A robot thumb needs a soft gripping pad on its rigid tip, to pinch smooth objects such as glass with up to 10 N without marking them.

Measure from the tip's hinge pin: X to the end of the thumb, Y to the gripping side, Z across. The pad is bonded to a tip that offers:
- a cross wall whose front face is at X 5.9, 19.2 mm wide, rising to Y 13.2;
- a dished plate like a fingernail, 19 mm wide narrowing to 16, its rim falling from Y 1.0 at the wall to −3.4 at X 29, its floor at Y −2.2;
- a block 8.8 mm wide in the middle, Y 7.4 high up to X 11.5, then sloping down to the plate at X 24.5;
- a rib 3.6 mm wide on that block, up to Y 13.1, ending at X 13, where its top corner is rounded to a radius of 4 mm. An open groove in its top, 1.3 mm wide, holds the thumb's pull cord.

It should feel like a fingertip, softest toward the end. 200 a year, dry rooms.

Silicone grips glass and doesn't mark it. At 200 a year it can be cured in a simple shut two-part mould, with one half shaped like the dome and the other like the tip that the pad sits on. In the mould the rib is solid and square-ended, and reaches the dome half, so that its slot comes out open.

The outside is a rounded dome, 21.6 mm long. It starts 19.2 mm wide, almost flush with the cross wall, and falls away toward the end, so there is no step at the wall for an object to catch on. At X 27.5 it ends in a blunt edge, which stands 1.4 mm high on the plate.

The underside copies the nail's dish, the block and the rib. This gives the adhesive a large area, and the block takes sideways force that would otherwise peel the pad off. The rib passes right through a slot in the pad's rear part, which leaves the cord's groove open. The slot ends square, so a hollow 3.6 mm wide and up to 3.7 mm deep remains over the rib's rounded corner. Up to X 9 the rib's hard top is flush with the pad, so a flat object finds the pad soft only beyond the rib.

Thickness sets the softness. There is 5 to 6 mm of silicone over the block near the wall, and more than 9 mm at X 17.5, where the block has sloped away. The pad therefore yields most in its outer half.

CAD program (CadQuery, mm):

```python
"""Thumb pad. X and Y count from the thumb's first hinge here, so the tip's hinge pin is at X 64.5, Y -4.4."""

import math
import cadquery as cq

flange = (69, 70.4)
tip_top = 8.8
nail_plan = [(69, 9.6), (83, 9.4, 40), (93.5, 7.8, 6)]
nail_side = [(69, -9.55), (93.5, -8.9), (93.5, -7.8), (87, -4.4, 18), (69, -3.4)]
nail_levels = (-9.6, -4.8, -3.4)
floor = -6.6
block = [(70, -6.8), (70, 3), (76, 3, 1.5), (82, -2.6, 8), (89, -6.8)]
block_half = 4.4
rib = [(70, 2), (70, 8.7), (77.5, 8.4, 4), (77.5, 0)]
rib_half = 1.8
pad = [(70.4, 9.6, 8.7), (74, 9.55, 8.6), (78, 9.5, 8.2), (82, 9.3, 7.1), (85.5, 8.9, 5.1), (88.5, 8.2, 2), (90.6, 7.2, -1.8), (92, 5.4, -5.6)]


def outline(corners, plane="XY", origin=(0, 0, 0)):
    """A closed wire through corners (x, y) or (x, y, radius), the first of them sharp."""
    points = [cq.Vector(c[0], c[1]) for c in corners]
    sketch = cq.Workplane(plane, origin=origin).moveTo(points[0].x, points[0].y)
    for k in range(1, len(corners)):
        corner, here = corners[k], points[k]
        if len(corner) < 3:
            sketch = sketch.lineTo(here.x, here.y)
            continue
        back = (points[k - 1] - here).normalized()
        on = (points[(k + 1) % len(points)] - here).normalized()
        half = back.getAngle(on) / 2
        leg, sag = corner[2] / math.tan(half), corner[2] / math.sin(half) - corner[2]
        first, middle, last = here + back * leg, here + (back + on).normalized() * sag, here + on * leg
        sketch = sketch.lineTo(first.x, first.y).threePointArc((middle.x, middle.y), (last.x, last.y))
    return sketch.close()


def slab(corners, half):
    """Extrudes an outline from -half to half along Z."""
    return outline(corners, origin=(0, 0, -half)).extrude(2 * half)


def mirrored(half):
    """A symmetric outline from its half on the +y side."""
    return half + [(c[0], -c[1], *c[2:]) for c in reversed(half)]


def dish_plan(inset, level):
    """The nail's plan, drawn in by inset, at height level."""
    side, bend, tip = nail_plan
    plan = [
        (flange[1], side[1] - inset),
        (bend[0], bend[1] - inset, bend[2]),
        (tip[0] - inset, tip[1] - inset, tip[2] - inset * 1.0),
    ]
    return outline(mirrored(plan), "XZ", (0, level, 0)).val()


def tip_dome():
    low = floor - 1.5
    sections = [
        outline(
            mirrored([(low, half), (top, half, min(0.85 * half, 0.9 * (top - low)))]),
            "YZ",
            (x, 0, 0),
        ).val()
        for x, half, top in pad
    ]
    return cq.Workplane(obj=cq.Solid.makeLoft(sections))


def tip_bed():
    """What a tip pad lies on: the rim and dish of the nail, the block and the rib."""
    start, end = nail_side[-1], nail_side[2]
    bed = slab(
        [(start[0] - 10, -20), (end[0] + 10, -20), (end[0] + 10, end[1]), *nail_side[2:], (start[0] - 10, start[1])],
        20,
    )

    # Hollows the nail to a dish, and raises the block and rib that the pad is bonded to.
    rim = nail_levels[2] + 0.5
    dish = cq.Solid.makeLoft([dish_plan(2.2, floor), dish_plan(0.9, rim)], True)
    bed = bed.cut(cq.Workplane(obj=dish))
    bed = bed.union(slab(block, block_half)).union(slab(rib, rib_half))

    left, right, bottom, top = start[0], rib[2][0], rib[0][1], tip_top + 1
    return bed.union(slab([(left, bottom), (right, bottom), (right, top), (left, top)], rib_half))


result = tip_dome().cut(tip_bed())
```
